Cover for the signal socket's circuit board on a motor. Datum: top of the base plate, z up; y along the board, socket toward -y.

- Board: 18 wide, y -49.8 to 12, top at z 8.6. Screw heads reach z 11.6.
- Socket: 15.2 wide, top at z 22.1, y -53.8 to -35.8. Its nose pokes out through the hood.
- Front plate with the plug's shroud, bonded on at y -53: 24 wide, top at z 27.5. Its tongue, 13 wide and 17.9 high, enters the hood, centred at z 15.35. The plate stands on the base plate, held by two M2.5 screws from below at y -55.5.
- Foam gasket on the base, 24 wide, y -53 to 19.5, to be squeezed to 1 mm.
- One M3 screw from above at y 23.5.
- The hood goes on after board and socket.
- Splash water, IP65, knocks from hands and tools. 2,000 a year.

A shell with two heights, a window and a foot is a typical small die casting. A380 with 2 mm walls withstands knocks.

- The front box rises to z 27.5, level with the front plate, and clears the socket. Behind y -8 the roof drops to z 15, which still leaves more than 1 mm over the screw heads.
- The window is 16.4 x 18 mm. It passes the socket's nose and guides the tongue in height. The hood is lowered a little in front of its place and slid back over the nose.
- The rim stops 1 mm above the plate. Only the foot behind the gasket goes down to the plate, so tightening the screw cannot crush the foam. At the other end the front plate is screwed to the base, and its tongue in the window holds the hood down at the same height.
- The foot has a 3.4 mm hole outside the sealed room, so the screw needs no seal.
- Outer walls have 1° of draft, inner ones 2.5°, and edges are rounded. Only the front face is upright and flat, for the front plate; the die's slide for the window forms it, so it needs no draft.

The part in FreeCAD (millimetres):

```python
"""Socket hood. Z = 0 is its rim, 1 mm above the top of the base plate.

NECK_TOP, BLOCK_TOP and the heights *_AT count from the motor's shaft axis.
"""

import math
import FreeCAD as App
import Part
from FreeCAD import Vector

BOARD_T = 1.6
NECK_TOP = 48.5
NECK_SCREWS = 23.5
BLOCK_W = 24
BLOCK_TOP = 80
BASE_T = 4
GASKET_GAP = 1
BASE_AT = NECK_TOP
HOOD_AT = BASE_AT + BASE_T + GASKET_GAP
HOOD_H, HOOD_WALL, HOOD_FRONT, HOOD_STEP = BLOCK_TOP - HOOD_AT, 2, -53, -8
TAIL_H, TAIL_END, FOOT_T, BLOCK_END = 14, 19.5, 4, 28.5
SOCKET_WINDOW = (16.4, 18)
SPACER_L = 7
JACK = (15.2, 18, 13.5)
BOARD_AT = BASE_AT + BASE_T + SPACER_L
SOCKET_H = BOARD_AT + BOARD_T + JACK[2] / 2 - HOOD_AT


def outline(left, right, front, end, radius, z):
    """A closed rectangular outline with rounded corners."""
    up = Vector(0, 0, 1)
    x0, x1, y0, y1 = left + radius, right - radius, front + radius, end - radius
    return Part.Wire([
        Part.makeLine(Vector(x0, front, z), Vector(x1, front, z)),
        Part.makeCircle(radius, Vector(x1, y0, z), up, 270, 360),
        Part.makeLine(Vector(right, y0, z), Vector(right, y1, z)),
        Part.makeCircle(radius, Vector(x1, y1, z), up, 0, 90),
        Part.makeLine(Vector(x1, end, z), Vector(x0, end, z)),
        Part.makeCircle(radius, Vector(x0, y1, z), up, 90, 180),
        Part.makeLine(Vector(left, y1, z), Vector(left, y0, z)),
        Part.makeCircle(radius, Vector(x0, y0, z), up, 180, 270),
    ])


def tapered_block(left, right, front, end, radius, height, taper):
    """A rounded block from Z = 0 to height, narrowing away from Z = 0."""
    inset = abs(height) * math.tan(math.radians(taper))
    return Part.makeLoft([
        outline(left, right, front, end, radius, 0),
        outline(left + inset, right - inset, front + inset, end - inset, radius - inset, height),
    ], True, True)


def hood_form(wall, draft, front, radius):
    """A tall box over the jack and a low one over the circuit, with rounded edges."""
    boxes = []
    half = BLOCK_W / 2 - wall
    for start, end, height in ((front, HOOD_STEP, HOOD_H), (HOOD_STEP - 10, TAIL_END, TAIL_H)):
        h = height - wall
        back = end - wall
        inset = h * math.tan(math.radians(draft))
        # a wedge narrows along its Y, so it is drawn lying down and turned upright
        box = Part.makeWedge(-half, 0, -back, -back + inset, -half + inset,
                             half, h, -start, -start - inset, half - inset)
        boxes.append(box.rotated(Vector(0, 0, 0), Vector(1, 0, 0), 90))
    form = boxes[0].fuse(boxes[1]).removeSplitter()
    return form.makeFillet(radius, [e for e in form.Edges if e.CenterOfMass.z > 1])


def hood_room():
    return hood_form(HOOD_WALL, 2.5, HOOD_FRONT + HOOD_WALL, 1)


def socket_plane(y):
    """Across the socket, looking out of it."""
    return App.Placement(Vector(0, y, SOCKET_H), App.Rotation(Vector(1, 0, 0), 90))


def hood_window():
    w, h = SOCKET_WINDOW
    window = tapered_block(-w / 2, w / 2, -h / 2, h / 2, 1, -2 * HOOD_WALL, 3)
    return window.transformed(socket_plane(HOOD_FRONT).toMatrix())


def hood_skin():
    skin = hood_form(0, 1, HOOD_FRONT - 3, 1.2)
    skin = skin.cut(Part.makeBox(2 * BLOCK_W, 10, 2 * HOOD_H, Vector(-BLOCK_W, HOOD_FRONT - 10, -5)))
    foot = tapered_block(-9, 9, TAIL_END - 4, BLOCK_END, 2, FOOT_T, 3)
    pad = tapered_block(-9, 9, TAIL_END + 0.5, BLOCK_END, 2, -GASKET_GAP, 3)  # stands on the base and sets the gasket's squeeze
    return skin.fuse(foot).fuse(pad).removeSplitter()


hood = hood_skin().cut(hood_room()).cut(hood_window())
hood = hood.cut(Part.makeCylinder(1.7, FOOT_T + GASKET_GAP + 2, Vector(0, NECK_SCREWS, -GASKET_GAP - 1)))

result = hood.removeSplitter()
Part.show(result)
```
